Two wrist joints of a robot arm use the same servo motor, and one gear should suit both, which makes 120 a year. Each motor shaft is 22 mm across, with a 6 mm wide key, a shoulder 6 mm from the motor's flange, its end at 58 mm and an M8 thread there. In one joint the gear drives an 83-tooth wheel lying 39 to 57 mm from the flange, 105 mm off the shaft's axis, and enters through a 56 mm hole; in the other, an 86-tooth wheel at 37 to 61 mm, 108 mm off. Both wheels have module 2 and a 20° pressure angle, and run in grease; the motor gives 14.3 N m, 43 at peak, at up to 3500 rpm.

Both centre distances ask for 22 teeth: 105 − 83 and 108 − 86 at module 2. One gear therefore fits if its teeth cover both meshes. A 31 mm hub on the shaft's shoulder puts a 22 mm wide tooth band at 37 to 59 mm. That spans the first wheel fully and all but 2 mm of the second.

The 48 mm tip circle passes the 56 mm hole with 4 mm all round. The hub is 38 mm across, under the 39 mm root circle, so the hob runs out freely. The gear ends 1 mm past the shaft, and a washer and M8 screw clamp it to the shoulder.

Peak tooth force is 43 / 0.022 = 1.95 kN, about 160 MPa at the root over the narrower wheel. Case-hardened 16MnCr5 carries that and resists wear at this speed. About 5 mm of metal stays above the keyway, and the bore is ground last.

The model, in CadQuery:

```python
"""Wrist pinion. z = 0 is the hub end of its teeth, 37 mm from the motor's flange, and z points away from the motor."""

import math
import cadquery as cq

LEAD_IN = 1  # chamfer at the mouth of each seat
KEYWAY = (6, 2.8)  # DIN 6885: width, depth in the hub
BACKLASH = 0.1

module, teeth, width, bore = 2, 22, 22, 22
hub_d, hub_length = 38, 31  # it seats on the shaft's shoulder


def polar(radius, angle):
    return radius * math.cos(math.radians(angle)), radius * math.sin(math.radians(angle))


def gear_face(m, z, z0):
    """Involute teeth, 20 degrees, with a tooth on +x."""
    pitch, pressure = m * z / 2, math.radians(20)
    base, root, tip = pitch * math.cos(pressure), pitch - 1.25 * m, pitch + m

    def half(r):
        roll = math.acos(min(base / r, 1))
        return math.degrees((math.pi * m / 2 - BACKLASH) / (2 * pitch) + math.tan(pressure) - pressure - math.tan(roll) + roll)

    blend = math.degrees(0.37 * m / root)  # the hob rounds a pinion's roots
    foot = half(root) + blend
    middle = half(root) + 0.42 * blend
    radii = [base + (tip - base) * f for f in (0, 0.1, 0.3, 0.6, 1)]

    face = cq.Workplane("XY", origin=(0, 0, z0)).moveTo(*polar(root, -foot))
    for k in range(z):
        a = 360 * k / z
        rising = [polar(r, a - half(r)) for r in radii]
        falling = [polar(r, a + half(r)) for r in reversed(radii)]
        face = (
            face.threePointArc(polar(root + 0.11 * m, a - middle), rising[0])
            .spline(rising[1:], includeCurrent=True)
            .lineTo(*falling[0])
            .spline(falling[1:], includeCurrent=True)
            .threePointArc(polar(root + 0.11 * m, a + middle), polar(root, a + foot))
        )
        if k < z - 1:
            face = face.lineTo(*polar(root, a + 360 / z - foot))
    return face.close()


# The half section (radius, z), with each outside corner chamfered
tip_r, hub_r, bore_r = module * (teeth + 2) / 2, hub_d / 2, bore / 2
blank = (
    cq.Workplane("XZ")
    .polyline([
        (hub_r - LEAD_IN, -hub_length),
        (hub_r, -hub_length + LEAD_IN),
        (hub_r, 0),
        (tip_r - LEAD_IN, 0),
        (tip_r, LEAD_IN),
        (tip_r, width - LEAD_IN),
        (tip_r - LEAD_IN, width),
        (bore_r + LEAD_IN, width),
        (bore_r, width - LEAD_IN),
        (bore_r, -hub_length + LEAD_IN),
        (bore_r + LEAD_IN, -hub_length),
    ])
    .close()
    .revolve(360, (0, 0, 0), (0, 1, 0))
)

toothed = gear_face(module, teeth, -hub_length).extrude(hub_length + width)

key_width, key_depth = KEYWAY
keyway = cq.Workplane("XY", origin=(0, 0, -hub_length)).box(
    bore_r + key_depth, key_width, hub_length + width, centered=(False, True, False)
)

result = blank.intersect(toothed).cut(keyway)
```
